- Carrying loop of a one-litre drinking bottle, for two fingers.
- It swings on a 2.5 mm pin, 38.4 long, that sticks out of two lugs. The lugs' outer faces are 25.5 apart. Datum: the pin's centre.
- The bottle's axis is 35.5 in front of the pin. At rest the loop hangs against the shoulder, which has a radius of 36.3 at 40 below the pin and 42.4 at 51 below.
- Hanging, it may reach 20 behind the pin.
- It swings up and forward over a cover that stands 25 above the pin.
- Jerk when carried: 50 N.
- Outdoors and in bags, hand-washed, up to 45 °C.
- Quantity: 200,000 a year, for a cheap product.

A cheap loop that sees 50 N and some knocks can be a single PP moulding. The mould parts through the middle of the bar, and two side pins form the eyes.

The bar is 6 by 4.4 mm with round edges, kind to fingers. The loop is 54 mm wide and reaches 53 mm from the pin. Below the tie bar this leaves an opening 27 mm high and up to 42 mm wide, enough for two fingers.

The eyes are 6.2 mm wide and start 0.25 mm outside the lugs, so they use all of the pin that sticks out. The legs have to spread from there to the width of the fingers. That offset is 7.9 mm, and with 25 N a leg it makes 198 N mm that tries to push the eyes off the pin. A tie bar, 5.5 by 4 mm and 17 mm below the pin, holds the legs together.

The holes are 2.75 mm, loose enough for the loop to fall back by its own weight.

The part in CadQuery (millimetres):

```python
"""Handle."""

import cadquery as cq

PLAY = 0.25  # between moulded faces that move
HINGE_PIN_D = 2.5
ARM_W = 17
LUG_T = 4
HANDLE_W, HANDLE_L, HANDLE_BAR, HANDLE_BEND = 54, 53, 6, 11
HANDLE_T, HANDLE_EYE_R, HANDLE_EYE_W, HANDLE_NECK, HANDLE_HIP = 4.4, 3.3, 6.2, 8, 26
TIE_W, TIE_T = 5.5, 4  # a bar between the legs keeps the eyes on the pin
LUG_X = ARM_W / 2 + PLAY
EYE_X = LUG_X + LUG_T + PLAY

eye, side, foot = EYE_X + HANDLE_EYE_W / 2, (HANDLE_W - HANDLE_BAR) / 2, HANDLE_L - HANDLE_BAR / 2
half = [(eye, 0), (eye, -HANDLE_NECK), (side, -HANDLE_HIP), (side, -foot)]
points = half + [(-x, z) for x, z in half[::-1]]
path = cq.Wire.makePolygon([cq.Vector(x, 0, z) for x, z in points]).fillet(HANDLE_BEND)
handle = cq.Workplane("XY", origin=(eye, 0, 0)).slot2D(HANDLE_BAR, HANDLE_T).sweep(path)

# tie bar
tie = (
    cq.Workplane("YZ")
    .center(0, -(HANDLE_NECK + HANDLE_HIP) / 2)
    .slot2D(TIE_W, TIE_T, 90)
    .extrude((eye + side) / 2 - 1, both=True)
)
handle = handle.union(tie)

# eyes
for x in (eye, -eye):
    handle = handle.union(
        cq.Workplane("YZ", origin=(x, 0, 0)).circle(HANDLE_EYE_R).extrude(HANDLE_EYE_W / 2, both=True)
    )
pin = cq.Workplane("YZ").circle((HINGE_PIN_D + PLAY) / 2).extrude(HANDLE_W / 2, both=True)

result = handle.cut(pin)
```
